In a small gripper, a servo pinion slides this piece along a channel to close its jaw on an object. Datum (mm): channel floor at its rear wall, under the pinion's axis; x forward, y toward the fixed jaw, z up.

- Channel: x 0 to 5.5. Front wall to x 7.7, 4.2 high.
- Grooves under both walls: x −1.25 to 6.35, 0.9 high at the edges, 45° roofs. Entry gate 3.4 long at y −15.3.
- Pinion: axis z 12.3, x 0.4 to 4.4; 15 teeth, pitch 2.6, 20°, profile shift 0.3, tip diameter 14.2.
- End stop: y −26.5; the piece enters from above while touching it.
- Servo post: front face x 0, y −21.7 to −17.1, taller than the jaw.
- Fixed pad: y −2.6, x 15 to 21.6, z 0 to 8. Travel 15.3.
- Load: 28 N at the pad's middle, 50 g carried.
- Classroom use, greased; 200 a year.

The pad sits 15.5 mm in front of the bar's middle, so 28 N bends the bar with 434 N mm. A bar 5.2 wide and 4.9 mm deep takes that at 20 MPa. I print it in PLA with the teeth up, so bar, neck and jaw all bend along the layers. The neck bridges the front wall 4.5 mm above the floor, and a haunch with a 4.5 mm blend eases the most stressed corner, where neck meets bar.

Ten teeth cover the travel. Two dovetail lugs, 3 mm long, sit 11.2 mm from the jaw's back, which puts them in the gate exactly when the jaw touches the stop. They have 0.3 mm of play upward. Bar, lugs and jaw share one flat underside, straight off the bed.

The pad is toed in 1°, because 0.15 mm of play a side lets the bar turn 0.6° with the pads 10 mm apart and 0.8° with the jaw closed, and the plastic's spring under load adds to that. The jaw's rear face leans away near its top, so it can't catch on the post.

The part in CadQuery (millimetres):

```python
"""Rack. The toothed bar with its lugs and, on its near end, the moving jaw, which straddles the channel's front wall.

The brief's datum lies at x 8.6, y 5.5, z 1.8 here; the jaw is drawn with the pads 10 mm apart.
"""

import math
import cadquery as cq

CASE_LENGTH = 22.8
OUTPUT_FROM_END = 5.9
CASE_MID = OUTPUT_FROM_END - CASE_LENGTH / 2
PRESSURE_ANGLE = 20
TOOTH_PITCH = 2.6
MODULE = TOOTH_PITCH / math.pi
PINION_TEETH = 15
PINION_SHIFT = 0.3
BACKLASH = 0.2
TIP_ROUND = 0.25
RACK_TEETH = 10
RACK_DEDENDUM = 1.15 * MODULE  # the pinion's teeth are stubs
RACK_OVERRUN = 0.9  # past the last tooth's middle
RACK_ROOT_ROUND = 0.4
FOOT_BEVEL = (1.6, 2.2)  # along the bar, high: under the moving jaw's back
NOTCH_ROUND = 0.8
HAUNCH_TOP = 9.6  # between the moving jaw and the first tooth
HAUNCH_FOOT = (1.7, 1.1)  # from the jaw, over the roots: it half fills the first gap, which the pinion never reaches
HAUNCH_ROUND = 1.0
HAUNCH_END = 21
NECK_REACH, NECK_ROUND = 1.9, 4.5  # the haunch over the wall, and its blend into the bar
AXIS_Y = -CASE_MID
AXIS_Z = 14.1
BASE_FRONT = 16.3
BASE_NEAR = -23.0
POST_DEPTH = 8.6
WALL_HEIGHT = 6.0  # the channel's front wall
WALL_ROUND = 1.4
CHANNEL_FRONT = 14.1
CHANNEL_FLOOR = 1.8  # level with the moving jaw's underside, so that the rack prints flat
STOP_THICK = 2.0
LEAD_IN = 0.3
EDGE_ROUND = 0.35
SLIDE_PLAY = 0.15  # each side of the rack
NOTCH_PLAY = 0.3  # the moving jaw before and over the front wall
LUG_REACH = (1.2, 0.8)  # behind and before the bar
LUG_TOE = 0.8  # height at the tip
LUG_LENGTH = 3.0
GATE_Y = -9.8  # where the lugs drop through the walls, with the jaw against its opening stop
JAW_HEIGHT = 8.0
JAW_TIP = 30.2
FIXED_PAD_Y = 2.9
OPENING = 10.0
JAW_BACK = (8.6, 7.5, 5.5)  # at the root, half way and at the tip
JAW_RELIEF = (3.6, 2.8)  # at the root and behind the pad
JAW_CLEAR = (0.4, 1.6)  # in, high: the moving jaw's rear face leans away from the near post
RIBS = 6  # on the pad, and as many behind it
RIB_PITCH = 1.1
RIB_HEIGHT = 0.25
TOE_IN = 1.0  # degrees, the moving pad only: the grip takes up the rack's play and spring, and turns it parallel
RACK_BACK = POST_DEPTH + SLIDE_PLAY
RACK_FRONT = CHANNEL_FRONT - SLIDE_PLAY
JAW_TOP = CHANNEL_FLOOR + JAW_HEIGHT
PAD_ROOT = JAW_TIP - RIBS * RIB_PITCH
RACK_FIRST_TOOTH = AXIS_Y - RACK_TEETH // 2 * TOOTH_PITCH
RACK_END = RACK_FIRST_TOOTH + (RACK_TEETH - 1) * TOOTH_PITCH + RACK_OVERRUN
NOTCH_FRONT = BASE_FRONT + NOTCH_PLAY
NOTCH_TOP = WALL_HEIGHT + NOTCH_PLAY
PITCH_R = MODULE * PINION_TEETH / 2
RACK_LINE = AXIS_Z - PITCH_R - PINION_SHIFT * MODULE
MOVING_PAD_Y = FIXED_PAD_Y - OPENING
TRAVEL_OPEN = MOVING_PAD_Y - JAW_BACK[0] - (BASE_NEAR + STOP_THICK)


def lug_outline(side_play=0.0, top_play=0.0):
    """The dovetail across the bar, standing on the channel's floor; with play, the groove that it runs in."""
    rear, front = RACK_BACK - LUG_REACH[0] - side_play, RACK_FRONT + LUG_REACH[1] + side_play
    toe_z, rise = CHANNEL_FLOOR + LUG_TOE + top_play - side_play, sum(LUG_REACH)
    return [(rear, CHANNEL_FLOOR), (front, CHANNEL_FLOOR), (front, toe_z), (front - rise, toe_z + rise), (rear + rise, toe_z + rise), (rear, toe_z)]


def relief(x):
    """The depth of a jaw's inner face behind its pad."""
    return JAW_RELIEF[1] + (JAW_RELIEF[0] - JAW_RELIEF[1]) * (PAD_ROOT - x) / (PAD_ROOT - RACK_BACK)


def jaw_body(pad_y, side, toe_in=0.0):
    """A jaw with its curved back, ribbed relief and ribbed pad. side is the way from the pad to the back."""

    def at(x, depth):
        return x, pad_y + side * depth

    def pad(x):
        return RIB_HEIGHT + math.tan(math.radians(toe_in)) * (JAW_TIP - RIB_PITCH / 2 - x)

    root, middle, tip = [at(x, depth) for x, depth in zip((RACK_BACK, (RACK_BACK + JAW_TIP) / 2, JAW_TIP), JAW_BACK)]
    outline = cq.Workplane("XY", origin=(0, 0, CHANNEL_FLOOR)).moveTo(*root).threePointArc(middle, tip)
    for face, start in ((pad, JAW_TIP), (relief, PAD_ROOT)):
        outline = outline.lineTo(*at(start, face(start)))
        for k in range(RIBS):
            b, c = (start - (k + part) * RIB_PITCH for part in (0.5, 1))
            outline = outline.threePointArc(at(b, face(b) - RIB_HEIGHT), at(c, face(c)))
    jaw = outline.lineTo(*at(RACK_BACK, JAW_RELIEF[0])).close().extrude(JAW_HEIGHT)

    mid_z = CHANNEL_FLOOR + JAW_HEIGHT / 2
    jaw = jaw.edges(
        cq.selectors.NearestToPointSelector((*root, mid_z)) + cq.selectors.NearestToPointSelector((*tip, mid_z))
    ).fillet(2 * EDGE_ROUND)
    return jaw.faces(">Z").edges().sort(lambda e: e.Length())[-1].fillet(EDGE_ROUND)


jaw, lugs = jaw_body(MOVING_PAD_Y, -1, TOE_IN), lug_outline()
root_z, tip_z = RACK_LINE - RACK_DEDENDUM, RACK_LINE + MODULE
back_y, start_y, inner_y = (MOVING_PAD_Y - depth for depth in (JAW_BACK[0], JAW_BACK[2], JAW_RELIEF[0]))
slope = math.tan(math.radians(PRESSURE_ANGLE))
root_width = (TOOTH_PITCH - BACKLASH) / 2 + 2 * (RACK_LINE - root_z) * slope
tip_width = root_width - 2 * (tip_z - root_z) * slope
foot, corner = (inner_y + HAUNCH_FOOT[0], root_z + HAUNCH_FOOT[1]), (RACK_FRONT, inner_y + NECK_REACH)

# bar, teeth and haunch
teeth = []
for k in range(RACK_TEETH):
    y = RACK_FIRST_TOOTH + k * TOOTH_PITCH
    teeth += [(y - root_width / 2, root_z), (y - tip_width / 2, tip_z), (y + tip_width / 2, tip_z), (y + root_width / 2, root_z)]
haunch = [
    (inner_y, root_z),
    (inner_y, HAUNCH_TOP),
    foot,
    (RACK_FIRST_TOOTH - root_width / 2 + HAUNCH_FOOT[1] * slope, foot[1]),
]
bar = (
    cq.Workplane("YZ", origin=(RACK_BACK, 0, 0))
    .polyline([(start_y, CHANNEL_FLOOR), (start_y, root_z), *haunch, *teeth[1:], (teeth[-1][0], CHANNEL_FLOOR)])
    .close()
    .extrude(HAUNCH_END - RACK_BACK)
)
bar = bar.edges("|X").filter(lambda e: abs(e.Center().z - tip_z) < 0.01).fillet(TIP_ROUND)
bar = (
    bar.edges("|X")
    .filter(lambda e: abs(e.Center().z - root_z) < 0.01 and RACK_FIRST_TOOTH < e.Center().y < RACK_END - RACK_OVERRUN)
    .fillet(RACK_ROOT_ROUND)
)
bar = bar.edges(cq.selectors.NearestToPointSelector(((RACK_BACK + HAUNCH_END) / 2, *foot))).fillet(HAUNCH_ROUND)

# the haunch runs out over the wall in a wide blend; it leads the grip's moment from the neck into the bar
plan = (
    cq.Workplane("XY")
    .polyline([(RACK_BACK, start_y), (HAUNCH_END, start_y), (HAUNCH_END, inner_y), corner, (RACK_FRONT, RACK_END), (RACK_BACK, RACK_END)])
    .close()
    .extrude(JAW_TOP)
    .edges(cq.selectors.NearestToPointSelector((*corner, JAW_TOP / 2)))
    .fillet(NECK_ROUND)
)
rack = bar.intersect(plan).union(jaw)

# room for the channel's front wall, and behind the jaw for the near post
wall_room = (
    cq.Workplane("XZ")
    .moveTo(RACK_FRONT, 0)
    .rect(NOTCH_FRONT - RACK_FRONT, NOTCH_TOP, centered=False)
    .extrude(-BASE_NEAR, both=True)
    .edges(">Z and <X")
    .fillet(NOTCH_ROUND)
    .edges(">Z and >X")
    .fillet(WALL_ROUND)
)
post_room = (
    cq.Workplane("XZ")
    .polyline([(RACK_BACK, JAW_TOP - JAW_CLEAR[1]), (RACK_BACK + JAW_CLEAR[0], JAW_TOP), (RACK_BACK, JAW_TOP)])
    .close()
    .extrude(-BASE_NEAR, both=True)
)
rack = rack.cut(wall_room).cut(post_room)

# bevel under the jaw's back
bevel = (
    cq.Workplane("YZ", origin=(RACK_BACK, 0, 0))
    .polyline([(back_y, CHANNEL_FLOOR), (back_y + FOOT_BEVEL[0], CHANNEL_FLOOR), (back_y, CHANNEL_FLOOR + FOOT_BEVEL[1])])
    .close()
    .extrude(RACK_FRONT - RACK_BACK + NOTCH_PLAY)
)
rack = rack.cut(bevel)

# lugs
rack = rack.union(
    cq.Workplane("XZ", origin=(0, GATE_Y + TRAVEL_OPEN, 0)).polyline(lugs).close().extrude(LUG_LENGTH / 2, both=True)
)

# lead-in round the running face
result = rack.faces("<Z").faces("<X").edges().chamfer(LEAD_IN)
```
